Four folding arms on a drone each turn on one of these pins. One pin must suit all four hinges, which take 200,000 a year.

Measure from the face of a brass M2 insert, 3 mm across and 4 mm deep. Going outward, the pin passes a cam and a sliding follower, both bored 3.05 mm; then a 3.0 mm reamed bearing from 12.3 to 14.3 mm; then a 0.5 mm thrust shim, 3.2 mm inside and 7 mm outside. The head holds the shim, against a spring of up to 37 N, and must not squeeze the bearing.

On two hinges the head sits in a fixed 5.2 mm collar, with 4 mm of height free above the shim, and must bear in it. A hard landing there puts 200 N on the bearing and adds 27 N along the pin. On the other two the head stands free, and the bearing load is 60 N.

Outdoor air, greased. It is driven from the head's end and must come out for repair.

This is a shoulder screw, and at 200,000 a year cold heading is the natural way to make it. The shank is 2.95 mm, for 0.05 mm of play in the reamed bearing.

The shoulder is 14.8 mm long, the sum of the stack to the shim's outer face. It lands on the insert, so tightening clamps brass and steel but never the bearing. In a plain insert it would stop short: a rolled thread fades out over some 0.5 mm under the shoulder, and jams there in the insert's first turns. So the insert's designer is asked to have its mouth counterbored, 2.1 mm wide and 0.5 mm deep. A groove in the pin would do the same, but would thin it at its weakest spot.

Bending settles the steel. With a free head, 60 N at 13.3 mm over a section modulus of 2.5 mm³ gives about 320 MPa. With 200 N it would be 1,060 MPa, so there the 5 mm head bears in the collar. It has 0.1 mm to move first, which bends the shank to roughly 400 MPa; the rest of the load then brings it to about 460 MPa. Hence hardened 23MnB4, zinc plated for outdoor air.

The weak spot is the step from shank to thread. With a free head it meets 800 N mm, which on the thread's 1.5 mm core alone would be about 2,400 MPa. The shoulder helps only while it stays down, and at 900 N of preload, about what an M2 thread of class 8.8 should bear, it lifts at some 500 N mm. So the pin misses here by 300 N mm. In the collar a hard landing brings more: 460 MPa on 2.5 mm³ is 1,150 N mm, a miss of 650 N mm. On all four hinges the cam stands still with the pin, but to bore it 2.95 mm, so that it holds the shank, is no cure. It is acetal, and its bore is whole for only 2 mm. In the collar the missing 650 N mm, at 1 mm from the insert, would press on it with 650 N. That is 110 MPa, and acetal yields at about 65 MPa. With a free head it would be 50 MPa, which squeezes the cam's 2.5 mm wall by some 0.05 mm, and so much tilt in 1 mm bends the thread for good.

No pin for this insert bears these loads, so the lead engineer must choose. Either the insert becomes 5 mm across and 8 mm deep, with its first 4 mm bored to hold the shank. A hard landing then presses on the brass with less than 200 MPa, but the parts round the insert must make room, and the shoulder grows to 18.8 mm. Or the bearing load falls to 37 N on every hinge, which at 13.3 mm is the 500 N mm that the shoulder bears. The first is the better, since it keeps the loads. The hinges must then be proved before pins are ordered, at 60 N with a free head and at 200 N in the collar.

The M2 thread is 3.6 mm long and ends short of the insert's depth. It carries a nylon locking patch, which is not drawn, so that the turning arm and the rotors' shaking do not unscrew the pin. The head is 1.2 mm high, with a 2 mm hexagon socket 1 mm deep, so that the pin can be drawn again.

CAD program (build123d, mm):

```python
"""Hinge pin."""

from functools import cache
from math import atan2, cos, tan
from build123d import *

CAM_SEAT = 4
SOCKET_FLOOR = 10.3
SHIM = 0.5
PIN_D = 3
PIN_PLAY = 0.05
PIN_HEAD = (5, 1.2)
PIN_THREAD = (2, 3.6)  # its run-out needs a counterbore in the insert, 2.1 wide and 0.5 deep
PIN_KEY = (2, 1)


def outline(points, inset=0.0, z=0.0, on=Plane.XY):
    """A closed wire through anticlockwise corners (x, y) or (x, y, radius), moved inward by inset."""
    corners = []
    for before, p, after in zip([points[-1], *points], points, [*points[1:], points[0]]):
        here = Vector(p[0], p[1], z)
        a, b = (here - Vector(*before[:2], z)).normalized(), (Vector(*after[:2], z) - here).normalized()
        turn = atan2(a.cross(b).Z, a.dot(b))
        inward = Vector(-a.Y - b.Y, a.X + b.X).normalized()
        here += inward * (inset / cos(turn / 2))
        if len(p) < 3 or not p[2]:
            corners.append([here])
            continue
        way = 1 if turn > 0 else -1
        r = max(p[2] - way * inset, 0.2)
        run = r * tan(abs(turn) / 2)
        corners.append([here - a * run, here + inward * (way * r * (1 / cos(turn / 2) - 1)), here + b * run])
    edges = []
    for corner, following in zip(corners, [*corners[1:], corners[0]]):
        if len(corner) == 3:
            edges.append(Edge.make_three_point_arc(*corner))
        if (following[0] - corner[-1]).length > 1e-5:
            edges.append(Edge.make_line(corner[-1], following[0]))
    return on.location * Wire(edges)


def turned(profile, on=Plane.XY):
    """A body of revolution from (radius, height) corners."""
    return on.location * Solid.revolve(Face(outline(profile, on=Plane.XZ)), 360, Axis.Z)


def shoulder_screw(head, shoulder, thread, key, depth):
    """Head above z = 0, shoulder and thread below; a hexagon socket of that key."""
    (hd, hh), (sd, sl), (td, tl) = head, shoulder, thread
    with BuildPart() as p:
        add(turned([(0, -sl - tl), (td / 2 - 0.25, -sl - tl), (td / 2, -sl - tl + 0.25), (td / 2, -sl), (sd / 2, -sl), (sd / 2, 0), (hd / 2, 0), (hd / 2, hh, 0.25), (0, hh)]))
        with BuildSketch(Plane.XY.offset(hh)):
            RegularPolygon(key / 2 + 0.02, 6, major_radius=False)
        extrude(amount=-depth, mode=Mode.SUBTRACT)
    return p.part


PIN_L = SHIM + SOCKET_FLOOR + CAM_SEAT


@cache
def make_hinge_pin():
    return shoulder_screw(PIN_HEAD, (PIN_D - PIN_PLAY, PIN_L), PIN_THREAD, *PIN_KEY)


result = make_hinge_pin()
```
